The trailing wheel of a robotic mower needs a centre to carry its solid rubber tyre. The tyre is 50 mm wide with a 59 mm bore, and has a shallow groove, 1 mm deep, round the middle of the bore; it must stay on without glue while the wheel is dragged sideways in turns. Inside, the centre runs on two sealed ball bearings, 22 mm outside and 7 mm wide, flush with its two ends. An 11 mm spacer sleeve, 36 mm long, lies between them. Bumps load the wheel with about 70 N, in mud, rain and clippings. We need 40,000 a year.

The tyre's groove asks for a bead to hold it, and the bearings ask for two seats in line. Both suit a round PP moulding parted on its middle plane. The bead's crest lies on the parting, so each half draws off it freely.

The rim has a radius of 30 mm, against the tyre's 29.5, so the rubber is stretched and grips. The 1 mm bead then keeps it from walking sideways.

The rim is about 3 mm thick and the hub 2.8 to 4.4 mm (2.2 mm at the very mouths of the seats), joined by a 3.4 mm web in the middle. A solid barrel of this size would sink and warp as it cooled, and the bearing seats would lose their shape.

Each seat is 7 mm deep, with up to 0.1 mm of grip and a wider mouth to start the bearing. A 1 mm shoulder stops the outer ring, and the bore behind it clears the spacer.

The model, in build123d:

```python
"""Caster wheel."""

import math
from build123d import *

CASTER_WIDE = 50
CASTER_RIM, RIM_BEAD = 30, (1, 0.7)  # the rim's radius; the bead: high, half its crest
BEARING_608 = (8, 22, 7)
SEAT_TIGHT = 0.08


def tan(degrees):
    return math.tan(math.radians(degrees))


def rim_line(r):
    """The seat of the caster's tyre, from its bead to one side."""
    (high, crest), half = RIM_BEAD, CASTER_WIDE / 2
    return [(r + high, 0), (r + high - crest * tan(1), crest), (r, crest + high), (r - half * tan(0.6), half)]


half, seat = CASTER_WIDE / 2, (BEARING_608[1] - SEAT_TIGHT) / 2
inner = [(CASTER_RIM - 2.9, half), (CASTER_RIM - 3.2, 1.7), (14.1, 1.7), (13.8, half), (seat + 0.6, half), (seat + 0.05, half - 0.5), (seat - 0.01, half - BEARING_608[2]), (9.9, half - BEARING_608[2])]
with BuildPart() as wheel:
    with BuildSketch(Plane.XZ):
        with BuildLine():
            Polyline(*rim_line(CASTER_RIM), *inner, (9.7, 0))
            mirror(about=Plane.XZ)
        make_face()
    revolve(axis=Axis.Z)

result = wheel.part
```
